- Needed: 600 a year, for the output of a robot leg joint.
- It clamps the inner ring of a crossed roller bearing (bore 90 mm) to the output flange, and gives a lip seal its running surface.
- Datum: the flange's shoulder, z = 0, outward positive. The bearing's face stands at z = 0.2.
- The flange's boss, 69.9 mm across, rises through the middle. Its shoulder has nine M4 threads on 80.5 mm, at 30° steps but for 0°, 120° and 240°.
- Seal: for a 96 mm track, z = 0.7 to 4.7.
- The limb's plate lies at z = 14.2 and turns along.
- The limb tips the joint with 58 N m; 100 rpm at most.
- The bearing must be replaceable without prising at the seal track.

The bearing stands 0.2 mm proud, so a plain flat face does the clamping: it lands on the bearing, and the screws spring the ring's inner edge down toward the shoulder. That asks for a strong, springy section, so I choose 7075-T6, 8 mm thick. It is turned from tube and drilled.

The outside is the 96 mm seal track. At 100 rpm the lip slides at 0.5 m/s. Bare 7075, at about 150 HB, is too soft for that: the lip and any grit under it would wear a groove, and grease would leak. So I have the ring hard-anodised 0.04 mm thick, with the jacking threads plugged, and the track then polished free of spiral marks to Ra 0.2 to 0.4 µm. All sizes are those of the coated ring: half of the coat stands above the turned metal, so the track is turned to 95.96 mm and finishes at 96 mm. A 0.5 mm chamfer at the front leads the seal on. The bore of 70 mm slips over the boss.

Nine countersunk M4 leave the front flush, 6 mm short of the limb's plate. Tipping adds roughly 4 × 58/(9 × 0.0805) = 320 N to the worst screw, little against its preload. The three places without screws get M4 jacking threads, which push on the shoulder and lift the ring off squarely.

CAD program (build123d, mm):

```python
"""Inner ring. Here z = 0 is the bearing's inner face, 7.8 mm below the flange's shoulder: take 7.8 off for the brief's z."""

import math
from build123d import *

EDGE = 0.3  # broken edge
LEAD = 0.5  # lead-in
CLEAR = {2: 2.2, 2.5: 2.7, 3: 3.4, 4: 4.3}
POINT = 140  # drill point
CROSS_B = 8
INNER_D, INNER_Z, INNER_PCD = 96, 16, 80.5
INNER_SCREWS = [a for a in range(0, 360, 30) if a % 120]
JACK_SINK = 5.4
INNER_SINK = 8.4
FLANGE_D = 70


def polar(r, angle):
    return r * math.cos(math.radians(angle)), r * math.sin(math.radians(angle))


def front(z):
    return Location((0, 0, z))


def chamfered(corners):
    """The points of a half section. A corner is (diameter, z) or (diameter, z, chamfer)."""
    points = []
    for before, corner, after in zip(corners[-1:] + corners, corners, corners[1:] + corners[:1]):
        here = Vector(corner[0] / 2, corner[1])
        ways = [(Vector(c[0] / 2, c[1]) - here).normalized() * corner[2] for c in (before, after)] if len(corner) > 2 else [Vector()]
        points += [((here + way).X, (here + way).Y) for way in ways]
    return points


def half_section(corners):
    with BuildSketch(Plane.XZ) as sketch:
        with BuildLine():
            Polyline(*chamfered(corners), close=True)
        make_face()
    return sketch.sketch


def cutter(corners):
    with BuildPart() as tool:
        revolve(half_section(corners), Axis.Z)
    return tool.part


def point_length(d):
    return d / 2 / math.tan(math.radians(POINT / 2))


def plain_hole(d, depth, sink=None, blind=False):
    """A hole down from z = 0, its mouth sunk at 90 degrees."""
    sink = sink or d + 2 * EDGE
    return cutter([(0, 0), (sink, 0), (d, (d - sink) / 2), (d, -depth), (0, -depth - blind * point_length(d))])


# Hard-anodised 0.04 thick, the jacking threads plugged; the seal track, INNER_D, is then polished to Ra 0.2 to 0.4 um, free of spiral marks.
# Sizes are those of the coated ring.
INNER_RING = [(FLANGE_D, INNER_Z, EDGE), (INNER_D, INNER_Z, LEAD), (INNER_D, CROSS_B, EDGE), (FLANGE_D, CROSS_B, LEAD)]

with BuildPart() as part:
    revolve(half_section(INNER_RING), Axis.Z)
    with Locations(front(INNER_Z)):
        with Locations(*[polar(INNER_PCD / 2, a) for a in INNER_SCREWS]):
            add(plain_hole(CLEAR[4], INNER_Z - CROSS_B, INNER_SINK), mode=Mode.SUBTRACT)
        with PolarLocations(INNER_PCD / 2, 3):  # M4 jacking threads
            add(plain_hole(4, INNER_Z - CROSS_B, JACK_SINK), mode=Mode.SUBTRACT)

result = part.part
```
